At each corner of a drone, an arm ends between an upper and a lower motor. The open end needs a cover that also holds the navigation lamps.

Datum: the point where the arm's axis crosses the rotors' axis, outward along the arm.
- Two metal lugs, one above and one below the axis, run from 38 to 50 mm outward. They are 54.8 mm wide and stand 19 to 35 mm from the axis.
- Each has an M4 thread in both sides, 45 mm outward and 24 mm above or below.
- The motors' undersides are 58 mm above and below the axis.
- Reach at most 90 mm outward.
- Two lamp strips, 36 × 12 mm, each with three 7 mm domes at 11 mm pitch. One should be seen from above, the other from below.
- Sun, rain, -20 to 45 °C. The cover comes off for service.
- 1,200 a year.

A thin shell that slips over the lugs covers the end and needs no bracket. It is 37 mm deep, 60 mm wide and 108 mm high, which leaves 4 mm to each motor. The walls are 2.2 mm, so the room inside is 55.6 mm at the rim. The sides taper, though, and at the lugs' ends it is 55.3 mm, 0.5 mm more than the lugs' 54.8 mm. Walls of 2.4 mm would leave only 0.1 mm there. A moulding of this size varies by about 0.2 mm, so some caps would bind. Four M4 screws hold it from the sides.

The lamps shape the front. It has three faces, and the upper and lower ones lean back by about 14°, so one row shines slightly up and the other slightly down. Each row has three holes of 7.3 mm, and the strips are glued behind them.

At 1,200 a year an injection mould pays. I choose ASA for the sun and taper the sides by 0.7° so that the cap releases. A band raised by about 1.5 mm runs along each side, with a notch 11 mm long at the rim. A solid band would make the wall there about 3.8 mm thick, and its face would sink as it cools. So it is hollowed by about 1.5 mm from inside, which keeps the wall close to 2.2 mm. The hollow is open at the rim and tapers too, so the mould's core still draws straight out. Lamp and screw holes are drilled in a jig, which spares the mould its slides.

The model, in CadQuery:

```python
"""Pod cap."""

import math
import cadquery as cq

CAP_X, CAP_W, CAP_H, CAP_WALL, CAP_BROW = (38, 75), 60, 108, 2.2, (66, 17)
CAP_NOTCH = (11, 9)  # in the side band, from the rim: length, width
LAMP_Z, LAMP_PITCH, LAMP_D = 36, 11, 7
CLEAR = {2.5: 2.9, 3: 3.4, 4: 4.5, 5: 5.5, 6: 6.6, 8: 9}

BROW_ANGLE = math.atan2(CAP_X[1] - CAP_BROW[0], CAP_H / 2 - CAP_BROW[1])
LAMP_PLACE = cq.Plane(
    origin=(CAP_X[1] - (LAMP_Z - CAP_BROW[1]) * math.tan(BROW_ANGLE), 0, LAMP_Z),
    xDir=(0, 1, 0),
    normal=(math.cos(BROW_ANGLE), 0, math.sin(BROW_ANGLE)),
)


def cap_body(inset=0.0, past=0.0):
    """The cap's outside, or the room in it: a tapered eight-sided box under a three-faced front."""
    def ring(x):
        y, z = (size / 2 - inset - (x - CAP_X[0]) * 0.012 for size in (CAP_W, CAP_H))
        edge = 9 - 0.6 * inset
        half = [(y - edge, -z), (y, edge - z), (y, z - edge), (y - edge, z)]
        corners = half + [(-u, v) for u, v in reversed(half)]
        return cq.Sketch().polygon(corners + corners[:1]).vertices().fillet(3)

    front, brow = CAP_X[1] - inset, CAP_BROW[1] - inset * 0.12
    back = front - (CAP_H - brow) * math.tan(BROW_ANGLE)
    start, end = CAP_X[0] - past, CAP_X[1] + 1
    profile = (
        cq.Workplane("XZ")
        .polyline([(0, -CAP_H), (back, -CAP_H), (front, -brow), (front, brow), (back, CAP_H), (0, CAP_H)])
        .close()
        .extrude(CAP_W, both=True)
        .edges("|Y and >X")
        .fillet(12)
    )
    return (
        cq.Workplane("YZ", origin=(start, 0, 0))
        .placeSketch(ring(start), ring(end).moved(cq.Location(cq.Vector(0, 0, end - start))))
        .loft(ruled=True)
        .intersect(profile)
        .edges()
        .filter(lambda e: e.BoundingBox().xmin > CAP_X[0] + 1 and abs(e.Center().y) + abs(e.Center().z) / 2 > 20)
        .fillet(2.5 - 0.6 * inset)
    )


def cap_bands(inset=0.0):
    """The band along each side, or the hollow in it."""
    def section(y, z):
        z -= 0.45 * inset
        return [(28 - inset, -z - 4), (y - inset, -z), (y - inset, z), (28 - inset, z + 4)]

    return (
        cq.Workplane("YZ", origin=(CAP_X[0] - inset, 0, 0))
        .polyline(section(31.6, 10))
        .close()
        .workplane(offset=CAP_X[1] - 4 - CAP_X[0])
        .polyline(section(31, 9.4))
        .close()
        .loft(ruled=True)
        .mirror("XZ", union=True)
    )


def cap_notch():
    (l, w), x = CAP_NOTCH, CAP_X[0]
    return (
        cq.Workplane("XZ")
        .polyline([(x - 1, -w / 2 - 0.2), (x + l, -w / 2), (x + l, w / 2), (x - 1, w / 2 + 0.2)])
        .close()
        .extrude(CAP_W, both=True)
        .edges("|Y and >X")
        .fillet(w / 2 - 0.3)
    )


holes = True
notched = True

# the band along each side, then the hollow that keeps its wall even
cap = cap_body().union(cap_bands()).cut(cap_bands(CAP_WALL))
cap = cap.cut(cap_body(CAP_WALL, 1))
if notched:
    cap = cap.cut(cap_notch())
if holes:
    # upper and lower lamps
    lamps = (
        cq.Workplane(LAMP_PLACE)
        .workplane(offset=-4)
        .rarray(LAMP_PITCH, 1, 3, 1)
        .circle((LAMP_D + 0.3) / 2)
        .extrude(5)
        .mirror("XY", union=True)
    )
    # screws through the cap's two sides
    screws = (
        cq.Workplane("XZ")
        .pushPoints([(45, -24), (45, 24)])
        .circle(CLEAR[4] / 2)
        .extrude(CAP_W, both=True)
    )
    cap = cap.cut(lamps).cut(screws)

result = cap
```
